- Upper front shell of a pallet robot, 100 a year. Datum: floor, midway between the driven wheels; front at -y.
- It meets the decks at y = -495, flush at 289 mm height, and ends below at 142 mm, over a scanner slot.
- Room: x within ±465, y to -665.
- Two lifting shrouds rise through it at x = ±203. They are 130 mm wide at y = -497 and taper to 88 mm at y = -535.
- Stop button: 80 mm head, axis through (398, -593, 238), facing outward at 45 degrees and 30 degrees up.
- Control plate: 244 x 48 mm, centred at (0, -607, 251), tilted 50 degrees from level, M3 screws 228 x 32 mm apart. Devices behind it fill 212 x 30 mm.
- A camera looks forward at x = 0, 189 mm up, with lenses across 64 mm.
- Two range sensors look out obliquely beside it, with 9 mm eyes 179 and 199 mm up. Their axes pass through (±164, -634) in plan and turn 47 degrees inward from straight ahead.
- Bumps, cleaning cloths.

A shell this large at 100 a year suits thermoforming: one tool, 3 mm ABS sheet, and every opening routed afterwards.

Forming needs draft, so the front leans back 4 degrees and the sides 8. Outer edges have 8 mm radii, so the sheet does not thin to nothing there.

Camera and control plate share a recess in the middle, where knocks reach them last. Its lower wall leans 6 degrees and carries an 84 x 36 mm camera slot. Above, it folds back to the panel's 50 degree slope. The slanting flanks of the recess face the way the range sensors look, so each gets an upright 78 x 14 mm window. These windows lean back with the flanks, so their middles sit 15 mm along the flanks from the lower wall. With the windows 2.5 mm nearer that wall, their front edges would hide 1.7 mm of each upper 9 mm eye; here every eye is clear by at least 0.7 mm.

The panel opening is 216 x 36 mm; the plate rests on the rim left round it. A flat facet on one corner takes the stop button through an 83 mm hole, 1.5 mm clear of the head.

The shrouds move up and down, so their openings keep 5 mm clear all round.

The model, in CadQuery:

```python
"""Front cover."""

import math
import cadquery as cq

HALF_W, HALF_L, CORNER_R = 463, 662, 70
SEAM_Y = 495
BOW_R = 5700  # the ends are slightly bowed
SLOT_Z = (98, 142)
DECK_Z = 289
COVER_T, COVER_EDGE_R, COVER_HOLLOW_R = 3, 8, 5
SIDE_DRAFT, END_DRAFT, TOE_OUT = 8, 4, 2.5
HOOD_Y, HOOD_R = 520, 270
FACET_AT, FACET_RISE = (398, -593, 238), 30
STOP_HOLE = 83
RECESS_Y, RECESS_X, RECESS_DRAFT, RECESS_FLANK = 644, (138, 134), 6, 47
PANEL_AT = (0, -607, 251)
PANEL_SLOPE = 50
PANEL_WINDOW = (216, 36)
PANEL_SCREWS = (228, 32)
CAMERA_Z, CAMERA_WINDOW = 189, (84, 36)
SLIT_Z, SLIT = 188, (78, 14)
BEAM_X = 203
SHROUD_W = 130
SHROUD_NOSE_W = 88
SHROUD_Y = (497, 535)
OPENING_GAP = 5
CLEAR = {3: 3.4, 4: 4.5, 5: 5.5, 6: 6.6, 8: 9, 10: 11}
SIDES = (1, -1)


def sin(a):
    return math.sin(math.radians(a))


def cos(a):
    return math.cos(math.radians(a))


def tan(a):
    return math.tan(math.radians(a))


def round_trip(half):
    """An outline that is symmetric about x = 0, from its right half."""
    return [*half, *((-x, y) for x, y in reversed(half))]


def trim(part, plane, inset):
    """The part without what lies above the plane, lowered by inset."""
    return part.cut(cq.Workplane(plane).workplane(offset=-inset).rect(3000, 3000).extrude(1000))


def creases(part, keep):
    """The sharp outside edges of a part whose middles pass keep."""

    def sharp(edge):
        p = edge.positionAt(0.5)
        if not keep(p):
            return False
        normals = [f.normalAt(p) for f in part.faces().vals() if any(edge.isSame(e) for e in f.Edges())]
        if len(normals) != 2:
            return False
        a, b = normals
        return math.degrees(a.getAngle(b)) > 8 and not part.solids().val().isInside(p + (a - b).normalized() * 0.3)

    return part.edges().filter(sharp)


FACET = cq.Plane(FACET_AT, (1, 1, 0), (cos(FACET_RISE) * sin(45), -cos(FACET_RISE) * cos(45), sin(FACET_RISE)))
PANEL = cq.Plane(PANEL_AT, (1, 0, 0), (0, -sin(PANEL_SLOPE), cos(PANEL_SLOPE)))
RECESS = cq.Plane((0, -RECESS_Y, SLOT_Z[1]), (1, 0, 0), (0, -cos(RECESS_DRAFT), sin(RECESS_DRAFT)))
SHROUD_PLAN = round_trip([(SHROUD_NOSE_W / 2, -SHROUD_Y[1]), (SHROUD_W / 2, -SHROUD_Y[0]), (SHROUD_W / 2, SHROUD_Y[0]), (SHROUD_NOSE_W / 2, SHROUD_Y[1])])
BOW_Y = BOW_R - HALF_L - 2


def recess_stations():
    """Planes across the recess: below the cover's rim, and at both ends of the brow's radius."""
    start = RECESS.origin - RECESS.zDir * COVER_EDGE_R
    gap = PANEL.origin - PANEL.zDir * COVER_EDGE_R - start
    brow = start + RECESS.yDir * (gap.dot(PANEL.zDir) / RECESS.yDir.dot(PANEL.zDir))
    return [
        cq.Plane(brow + wall.zDir * COVER_EDGE_R + wall.yDir * run, (1, 0, 0), wall.yDir * -1)
        for wall, run in ((RECESS, -130), (RECESS, 0), (PANEL, 0))
    ]


def recess_section(plane, x, inset):
    """The outline of the recess, x wide to each side at its floor, with round corners."""
    r = COVER_HOLLOW_R + inset
    corner_x = x - COVER_HOLLOW_R * tan(RECESS_FLANK / 2)
    floor, middle, flank = [(corner_x + r * sin(a), COVER_HOLLOW_R - r * cos(a)) for a in (0, RECESS_FLANK / 2, RECESS_FLANK)]
    top = (flank[0] + (50 + inset - flank[1]) / tan(RECESS_FLANK), 50 + inset)
    return (
        cq.Workplane(plane)
        .moveTo(*floor)
        .threePointArc(middle, flank)
        .lineTo(*top)
        .lineTo(-top[0], top[1])
        .lineTo(-flank[0], flank[1])
        .threePointArc((-middle[0], middle[1]), (-floor[0], floor[1]))
        .close()
    )


def recess_pocket(inset):
    widths = (RECESS_X[0] + 5, RECESS_X[1], RECESS_X[1])
    low, high, panel = [recess_section(plane, x, inset) for plane, x in zip(recess_stations(), widths)]
    wall = cq.Solid.makeLoft([low.val(), high.val()], True)
    brow = high.revolve(90 - RECESS_DRAFT - PANEL_SLOPE, (0, -COVER_EDGE_R), (-1, -COVER_EDGE_R))
    return cq.Workplane(obj=wall).union(brow).union(panel.extrude(-110))


def slit_plane(s):
    """The middle of the upright sensor window in a flank of the recess; x runs up the flank."""
    low, high = recess_stations()[:2]
    a, b = low.toWorldCoords((s * (RECESS_X[0] + 5), 0)), high.toWorldCoords((s * RECESS_X[1], 0))
    out = cq.Vector(s * cos(RECESS_FLANK), 0, 0) + RECESS.zDir * sin(RECESS_FLANK)
    return cq.Plane(a + (b - a) * ((SLIT_Z - a.z) / (b.z - a.z)) + out * 15, b - a, out.cross(b - a) * s)  # far enough forward to clear the upper eye


def end_form(inset):
    """The solid under an end cover's outer face, or inset under it; it runs past the trim lines."""
    foot, back = SLOT_Z[1] - 20, SEAM_Y - 20
    edge_r, drop, rise = COVER_EDGE_R - inset, SLOT_Z[1] - foot, DECK_Z + 10 - SLOT_Z[1]
    nose = BOW_Y - BOW_R + inset / cos(END_DRAFT)
    form = (
        cq.Workplane("YZ")
        .polyline([(nose - drop * tan(END_DRAFT), foot), (-400, foot), (-400, DECK_Z + 10), (nose + rise * tan(END_DRAFT), DECK_Z + 10)])
        .close()
        .revolve(12, (BOW_Y, 0), (BOW_Y, 1))
        .rotate((0, BOW_Y, 0), (0, BOW_Y, 1), -6)
    )
    for s in SIDES:
        flank = cq.Plane((s * (HALF_W - 3), -SEAM_Y, SLOT_Z[1]), normal=(s * cos(SIDE_DRAFT), tan(TOE_OUT), sin(SIDE_DRAFT)))
        form = trim(form, flank, inset)
    form = form.edges().filter(lambda e: abs(e.Center().x) > 400 and e.Center().y < -600).fillet(CORNER_R - inset)

    hood_r = HOOD_R - inset
    middle, end = [(-HOOD_Y - hood_r * sin(a), DECK_Z - HOOD_R + hood_r * cos(a)) for a in (20, 40)]
    hood = (
        cq.Workplane("YZ", origin=(-HALF_W - 20, 0, 0))
        .moveTo(-back, foot - 1)
        .lineTo(-back, DECK_Z - inset)
        .lineTo(-HOOD_Y, DECK_Z - inset)
        .threePointArc(middle, end)
        .lineTo(end[0], foot - 1)
        .close()
        .extrude(2 * (HALF_W + 20))
    )
    form = trim(form.intersect(hood), FACET, inset)

    def skin(p):
        return p.z > foot + 1 and p.y < -back - 1

    form = creases(form, skin).fillet(edge_r)
    form = form.cut(recess_pocket(inset))
    return creases(form, skin).fillet(edge_r - 1)


cover = end_form(0).cut(end_form(COVER_T))
cover = cover.intersect(
    cq.Workplane("XY", origin=(0, -SEAM_Y - 200, SLOT_Z[1])).box(2 * HALF_W + 100, 200, 200, centered=(True, False, False))
)

beam_opening = (
    cq.Workplane("XY", origin=(0, 0, DECK_Z + 1))
    .polyline(SHROUD_PLAN)
    .close()
    .offset2D(OPENING_GAP, "intersection")
    .extrude(-15)
    .edges("|Z")
    .fillet(1 + OPENING_GAP)
)
for s in SIDES:
    cover = cover.cut(beam_opening.translate((s * BEAM_X, 0, 0)))

cover = cover.cut(cq.Workplane(FACET).workplane(offset=2).circle(STOP_HOLE / 2).extrude(-12))

panel_window = cq.Sketch().rect(*PANEL_WINDOW).vertices().fillet(5)
cover = cover.cut(cq.Workplane(PANEL).workplane(offset=1).placeSketch(panel_window).extrude(-8))
cover = cover.cut(cq.Workplane(PANEL).workplane(offset=1).rarray(*PANEL_SCREWS, 2, 2).circle(CLEAR[3] / 2).extrude(-8))

cover = cover.cut(
    cq.Workplane(RECESS).workplane(offset=1).center(0, CAMERA_Z - SLOT_Z[1]).slot2D(*CAMERA_WINDOW).extrude(-8)
)

slit = cq.Sketch().rect(*SLIT).vertices().fillet(5)
for s in SIDES:
    cover = cover.cut(cq.Workplane(slit_plane(s)).workplane(offset=1).placeSketch(slit).extrude(-8))

result = cover
```
